This plate carries the left ends of a breaker's spring drive inside its steel box; we need 600 a year. Measured in mm across/up from the main shaft, it holds that shaft's bearing (42 x 20 long), a one-way camshaft bearing (47 x 14) at -36/-60, a gear motor (pilot 32, three M5 screws on a 44 circle, at -112, -22 and 68 degrees from across towards up) at 23.1/-83.9, 14 mm control-shaft bushes at -20/94, 56.2/93.9, 62/-64 and 72/-16, 9 mm spacer spigots at ±79/-108, -79/80, 76.1/71.3 and 52/34, a 5 mm spring post at -1/59.2, and M4 screws for solenoids at -50/63, -50/35, 25.9/70.2 and 25.9/42.2 and for a switch at 72/8 and 72/-40. A closing spring, 33 mm outside the plate, pulls its M10 anchor at -66.1/110.9 towards the camshaft with 1,310 N and must be hooked on slack; two M8 roof bolts stand at ±40/132, 22 mm outside the inner face.

Nearly everything here is a hole whose place matters, so one laser-cut sheet of S235 holds them all in a single set-up. It is 5 mm thick, 178 wide and 250 high. Seats for bushes, spigots and posts are reamed afterwards.

The top edge is folded outwards by 34 mm and takes the two roof bolts. The fold also stiffens the plate where the closing spring loads it: 1,310 N x 33 mm = 43 N m, only 21 mm below the top.

Five millimetres are too short for bearings 20 and 14 long. The plate therefore has holes of 50.2 and 60.2 mm for welded bosses, with nearly 15 mm of steel left between them.

The spring's anchor sits in a slot 10.5 mm wide. It can go 16 mm down to take the slack hook, and only 0.5 mm above its working place, so the spring can't be overdrawn. A 10 mm hole below the slot takes the post of the tension screw. Zinc protects the finished weldment.

The part in FreeCAD (millimetres):

```python
"""Left plate."""

import math
import FreeCAD as App
import Part
from FreeCAD import Vector


def polar(r, angle, at=(0, 0)):
    return (at[0] + r * math.cos(math.radians(angle)), at[1] + r * math.sin(math.radians(angle)))


def beside(at, angle, along, left):
    """The point so far along a direction, and so far to its left."""
    return polar(left, angle + 90, polar(along, angle, at))


SIDES = (-1, 1)
SHEET = 3  # the box's roof
CUT_PLAY = 0.2  # of a turned piece in a laser-cut hole
BOX_H = 287
FOOT_H = 45
ROOF_Z = FOOT_H + BOX_H
HAND, CHARGE, POSITION = (-20, 276), (62, 118), (72, 166)
HAND_CLOSE = -12
PLATE_T = 5
PLATE_HALF = 89
PLATE_LOW_Z = 64
PLATE_FLANGE = 34
ROOF_BAR_T = 12
ROOF_SCREW_X = 22
ROOF_SCREW_Y = 40
SHIM_T = 3
PLATE_TOP_Z = ROOF_Z - SHEET - ROOF_BAR_T - SHIM_T
SPACER_SPIGOT_D = 9
MAIN = (0, 182)
MAIN_BOSS_D = 50
BACKSTOP_BOSS_D = 60
CAM = (-36, 122)
MODULE = 1.5
PINION_TEETH = 17
WHEEL_TEETH = 68
MOTOR_AT = -22
MOTOR = polar(MODULE * (PINION_TEETH + WHEEL_TEETH) / 2, MOTOR_AT, CAM)
MOTOR_HOLES = [polar(22, 90 * k) for k in range(-1, 3)]
MOTOR_SCREWS = MOTOR_HOLES[:-1]  # the three that the gear wheel doesn't cover; the motor comes out with its pinion
MOTOR_PILOT_D = 32
CLOSING_SPRING = dict(wire=6.5, outer=37, active_coils=19, free_length=177, fitted_length=180)  # 100 to 1,310 N; 51 J in the pair
RETURN_SPRING = dict(wire=0.8, outer=8, active_coils=18, free_length=30, fitted_length=43)  # 8 N
LATCH_SPRING = dict(wire=1.6, outer=10, active_coils=16, free_length=41, fitted_length=52)  # 77 to 41 N; it throws the latch in within 9 ms
HOOK_NECK_D = 2.8
SPRING_POST_D = 5
SPACER_NECK_D = 6
LATCH_HOOK_NECK_D = 3.8
SHEAVE_D = 22
SHEAVE_ROOT = 18
CLOSING_SLACK, TENSION_SPARE = 16, 0.5  # an anchor goes so far down its slot to take the spring's hook; the slot's top keeps the spring from being overdrawn
TENSION_POST_D = 16
CLOSING_SPAN = CLOSING_SPRING["fitted_length"] - CLOSING_SPRING["wire"] - SHEAVE_ROOT
RETURN_SPAN = RETURN_SPRING["fitted_length"] - RETURN_SPRING["wire"] - (HOOK_NECK_D + SPRING_POST_D) / 2
LATCH_SPAN = LATCH_SPRING["fitted_length"] - LATCH_SPRING["wire"] - (LATCH_HOOK_NECK_D + SPACER_NECK_D) / 2
SPRING_CRANK_R = 18
SPRING_AT = 100
SPRING_PIN = polar(SPRING_CRANK_R, SPRING_AT, CAM)
ANCHOR = polar(CLOSING_SPAN, SPRING_AT, SPRING_PIN)
TENSION_POST = polar(-CLOSING_SLACK - (SHEAVE_D + TENSION_POST_D) / 2 - 2, SPRING_AT, ANCHOR)
NOSE_R = 4
STOP_D = 10
LATCH = (52, 216)
LATCH_TAIL = 60
LATCH_HEEL = 24
LATCH_HEEL_AT = -20
TRIP_AT = 86
TRIP = polar(LATCH_TAIL + 0.02, TRIP_AT, LATCH)
PADDLE_REACH = 30
HEEL_R = 16
TRIP_PADDLE_AT, CLOSE_PADDLE_AT = 171, 180 - HAND_CLOSE
SOLENOID_STROKE = 11
CLOSING_STROKE = 14
SOLENOID_TIPS = [(HAND[0] - PADDLE_REACH, HAND[1] - NOSE_R - CLOSING_STROKE),
                 polar(SOLENOID_STROKE + 0.4, -90, beside(TRIP, TRIP_PADDLE_AT, PADDLE_REACH, NOSE_R))]
SOLENOID_HOLES = (13, 41)  # below the pin's tip
SOLENOID_SCREWS = [(y, z - down) for y, z in SOLENOID_TIPS for down in SOLENOID_HOLES]
AUX_HOLES = [(0, s * 24) for s in SIDES]
AUX_SCREWS = [beside(POSITION, 0, *hole) for hole in AUX_HOLES]
LATCH_HOOK = polar(LATCH_HEEL, LATCH_HEEL_AT, LATCH)
POSTS = {"hand": polar(RETURN_SPAN, 275, polar(-HEEL_R, CLOSE_PADDLE_AT, HAND)),
         "latch": polar(LATCH_SPAN, 88, LATCH_HOOK)}
SPACERS = [(-79, 74), (79, 74), (-79, 262), POSTS["latch"]]


def holes(d, places):
    """Cylinders to cut through the plate."""
    return [Part.makeCylinder(d / 2, PLATE_T + 2, Vector(x, y, -PLATE_T - 1)) for x, y in places]


def from_(origin, *points):
    """Places in the product, seen from a piece's own origin."""
    return [(p[0] - origin[0], p[1] - origin[1]) for p in points]


def bend(r, y, z, start, end):
    """A quarter bend about (y, z), between two angles."""
    return Part.Arc(*(Vector(-PLATE_HALF, *polar(r, a, (y, z))) for a in (start, (start + end) / 2, end))).toShape()


def slot(low, high, r, angle):
    """A slot through the plate, between two centres along a direction."""
    z = -PLATE_T - 1
    a, b = (Vector(*beside(low, angle, 0, s * r), z) for s in (1, -1))
    c, d = (Vector(*beside(high, angle, 0, s * r), z) for s in (-1, 1))
    wire = Part.Wire([
        Part.Arc(a, Vector(*polar(-r, angle, low), z), b).toShape(),
        Part.makeLine(b, c),
        Part.Arc(c, Vector(*polar(r, angle, high), z), d).toShape(),
        Part.makeLine(d, a),
    ])
    return Part.Face(wire).extrude(Vector(0, 0, PLATE_T + 2))


# A plate down from z = 0, its top edge folded that way to bolt under a roof bar
low_y, top = PLATE_LOW_Z - MAIN[1], PLATE_TOP_Z - MAIN[1]
outer_r = 2 * PLATE_T
p = [Vector(-PLATE_HALF, y, z) for y, z in [
    (low_y, 0), (top - outer_r, 0),
    (top, -outer_r), (top, -PLATE_FLANGE),
    (top - PLATE_T, -PLATE_FLANGE), (top - PLATE_T, -outer_r),
    (top - outer_r, -PLATE_T), (low_y, -PLATE_T)]]
section = Part.Wire([
    Part.makeLine(p[0], p[1]),
    bend(outer_r, top - outer_r, -outer_r, 90, 0),
    Part.makeLine(p[2], p[3]),
    Part.makeLine(p[3], p[4]),
    Part.makeLine(p[4], p[5]),
    bend(PLATE_T, top - outer_r, -outer_r, 0, 90),
    Part.makeLine(p[6], p[7]),
    Part.makeLine(p[7], p[0]),
])
plate = Part.Face(section).extrude(Vector(2 * PLATE_HALF, 0, 0))

cuts = [Part.makeCylinder(9 / 2, PLATE_T + 2, Vector(s * ROOF_SCREW_Y, top - PLATE_T - 1, -ROOF_SCREW_X), Vector(0, 1, 0)) for s in SIDES]
cuts += holes(MAIN_BOSS_D + CUT_PLAY, [(0, 0)])
low, high = from_(MAIN, *(polar(along, SPRING_AT, ANCHOR) for along in (-CLOSING_SLACK, TENSION_SPARE)))
cuts.append(slot(low, high, 5.25, SPRING_AT))  # for the anchor's bolt
cuts += holes(STOP_D, from_(MAIN, TENSION_POST))

cuts += holes(BACKSTOP_BOSS_D + CUT_PLAY, from_(MAIN, CAM))
cuts += holes(14, from_(MAIN, HAND, TRIP, CHARGE, POSITION))
cuts += holes(SPACER_SPIGOT_D, from_(MAIN, *SPACERS, LATCH))

cuts += holes(MOTOR_PILOT_D + CUT_PLAY, from_(MAIN, MOTOR))
cuts += holes(5.5, from_(MAIN, *(beside(MOTOR, MOTOR_AT, *at) for at in MOTOR_SCREWS)))
cuts += holes(4.5, from_(MAIN, *SOLENOID_SCREWS, *AUX_SCREWS))
cuts += holes(SPRING_POST_D, from_(MAIN, POSTS["hand"]))

result = plate.cut(cuts)
Part.show(result)
```
